We need the piston, with its rod, that works the latch of a robot tool changer. All heights are from the cylinder's floor, in mm, rod pointing down.

- Bore 32; it stops on the floor and, 5.2 higher, against a flat cap at 13.5.
- The rod runs in a 12 mm hole, 8 long, below the floor. An 11.5 × 1.5 O-ring in the hole, at -2.4, seals it. The rod's end face stands at -8.45 with the piston up.
- Air at up to 7 bar enters below through a hole at 0.35 to 1.85, and above through a relief that starts at 10.3. The bore's seal must stay between them.
- A coil spring, 23 outside and 19.4 inside, stands on a seat at -3.8 and pushes up. It is 15.7 long with the piston up.
- A shoulder screw, which holds the latch's driver under the rod, enters the rod's end: 5 mm pilot, 2.5 deep, then M4 to 11.5 deep. It is tightened from below after the piston is in.

Make 500 a year.

Air pushes the piston up with 691 mm² × 0.7 MPa = 484 N at most, and down with 804 mm² × 0.7 MPa = 563 N. Aluminium 7075-T6, turned with rod and disc in one piece and anodised, carries that and stays light.

- **Seal:** a 28 × 2 O-ring sits in a groove 28.6 mm across, squeezed 15 %. Its groove travels from 2.3 to 10.1 mm above the floor, between the two air entries.
- **Spring pocket:** 5.7 mm deep, milled into the 7 mm disc, so the spring adds little height. Its floor is 1.3 mm thick and flexes at each stroke, so the corners have a 0.5 mm radius.
- **Underside:** a 1 mm skirt meets the cylinder's floor. Two notches let air under it for the next lift.
- **Crown:** a 14 mm pad, 0.3 mm high, meets the cap. A slot 10 by 2 mm takes a screwdriver that holds the piston while the screw is tightened.
- **Rod end:** a 1 mm taper leads it into its hole and through the O-ring there.

CAD program (CadQuery, mm):

```python
"""Piston. Z = 0 is the rod's end face, and +Z points to the crown.

The constants that end in _Z are heights from a plane 24 mm below the cylinder's floor.
"""

from math import radians, tan
import cadquery as cq

BODY_H = 26
BOSS_L = 19.5
FACE_Z = BOSS_L  # the mating face
TOP_Z = FACE_Z + BODY_H  # the robot face
EDGE = 0.3  # edge breaks and lead-ins
CORNER = 0.5  # turned inside corners
DRILL_POINT = 140
BORE_D, STROKE, FLOOR_Z = 32, 5.2, 24
ROD_D, RUN_PLAY = 12, 0.1
SEAL_LEAD, SEAL_STEP = 1, 0.5  # length and height of the lead-ins that O-rings pass
CLIP_T = 1.5
CLIP_MARGIN = 2
PISTON_RING = (28, 2, 28.6, 2.6)
CAP_T = 4.5
CAP_Z = TOP_Z - CLIP_MARGIN - CLIP_T - CAP_T
HEAD_Z = 4.2
HEAD_T = 1.35
SHANK_D = 5
PILOT_L = 2.5
STUD_D = 4
STUD_CORE_D = 3.3
DRIVER_L = 9.9
DRIVER_END_PLAY = 0.1
DRIVER_Z = HEAD_Z + HEAD_T + DRIVER_END_PLAY / 2  # midway between the screw's head and the rod's end
ROD_Z = DRIVER_Z + DRIVER_L + DRIVER_END_PLAY / 2
PISTON_T, RING_AT, SKIRT_D, SKIRT_H, PAD_D = 7, 2.6, 29, 1, 14
DISC_AT = FLOOR_Z + STROKE + SKIRT_H - ROD_Z
PAD_AT = CAP_Z - ROD_Z
POCKET_D, POCKET_W, POCKET_L, POCKET_R = 24, 5, 5.7, 0.5  # the floor flexes at each stroke, so its corners are round
HOLD_SLOT = (10, 2, 2.5)  # length, width, depth: a screwdriver holds the piston while the driver screw is tightened
ROD_THREAD_L, ROD_CORE_L = 14, 15.5


def point_l(d):
    """Length of a drill's point."""
    return d / 2 / tan(radians(DRILL_POINT / 2))


def turned(corners):
    """Round piece from the corners of its half section: (r, z), or (r, z, radius) if rounded."""
    section = cq.Sketch().polygon([corner[:2] for corner in corners + corners[:1]])
    for r, z, radius in [corner for corner in corners if len(corner) == 3]:
        section = section.reset().vertices(cq.selectors.NearestToPointSelector((r, z, 0))).fillet(radius)
    return cq.Workplane("XZ").placeSketch(section.reset()).revolve(360, (0, 0, 0), (0, 1, 0))


ROD_R = (ROD_D - RUN_PLAY) / 2
PISTON_R = (BORE_D - RUN_PLAY) / 2
PISTON_UNDERSIDE = [
    (ROD_R - SEAL_STEP, 0), (ROD_R, SEAL_LEAD), (ROD_R, DISC_AT - SKIRT_H, CORNER), (SKIRT_D / 2, DISC_AT - SKIRT_H),
    (SKIRT_D / 2, DISC_AT, CORNER), (PISTON_R - EDGE, DISC_AT), (PISTON_R, DISC_AT + EDGE),
]
PISTON_CROWN = [
    (PAD_D / 2 - EDGE, PAD_AT), (PAD_D / 2, DISC_AT + PISTON_T),
    (PISTON_R - EDGE, DISC_AT + PISTON_T), (PISTON_R, DISC_AT + PISTON_T - EDGE),
]

piston = turned([(0, 0)] + PISTON_UNDERSIDE + PISTON_CROWN[::-1] + [(0, PAD_AT)])

# O-ring groove
groove = (
    cq.Workplane("XY", origin=(0, 0, DISC_AT + RING_AT))
    .circle(BORE_D / 2)
    .circle(PISTON_RING[2] / 2)
    .extrude(PISTON_RING[3] / 2, both=True)
)
piston = piston.cut(groove)

# The spring's pocket
inner, outer, mouth, floor = POCKET_D / 2 - POCKET_W, POCKET_D / 2, DISC_AT - SKIRT_H, DISC_AT + POCKET_L
pocket = turned([(inner, mouth), (outer, mouth), (outer, floor, POCKET_R), (inner, floor, POCKET_R)])
piston = piston.cut(pocket)

# Two notches let the air under the skirt when it stands on the cylinder's floor
notches = (
    cq.Workplane("XY", origin=(0, 0, DISC_AT - SKIRT_H))
    .rarray(BORE_D, 1, 2, 1)
    .rect(2 * POCKET_W, POCKET_W)
    .extrude(SKIRT_H)
)
piston = piston.cut(notches)

# Slot in the crown
slot = cq.Workplane("XY", origin=(0, 0, PAD_AT)).slot2D(*HOLD_SLOT[:2]).extrude(-HOLD_SLOT[2])
piston = piston.cut(slot)

# Pilot bore and M4 thread for the driver screw
socket = turned([
    (0, 0), (SHANK_D / 2 + EDGE, 0), (SHANK_D / 2, EDGE), (SHANK_D / 2, PILOT_L),
    (STUD_D / 2, PILOT_L), (STUD_D / 2, ROD_THREAD_L),
    (STUD_CORE_D / 2, ROD_THREAD_L), (STUD_CORE_D / 2, ROD_CORE_L),
    (0, ROD_CORE_L + point_l(STUD_CORE_D)),
])
piston = piston.cut(socket)

result = piston
```
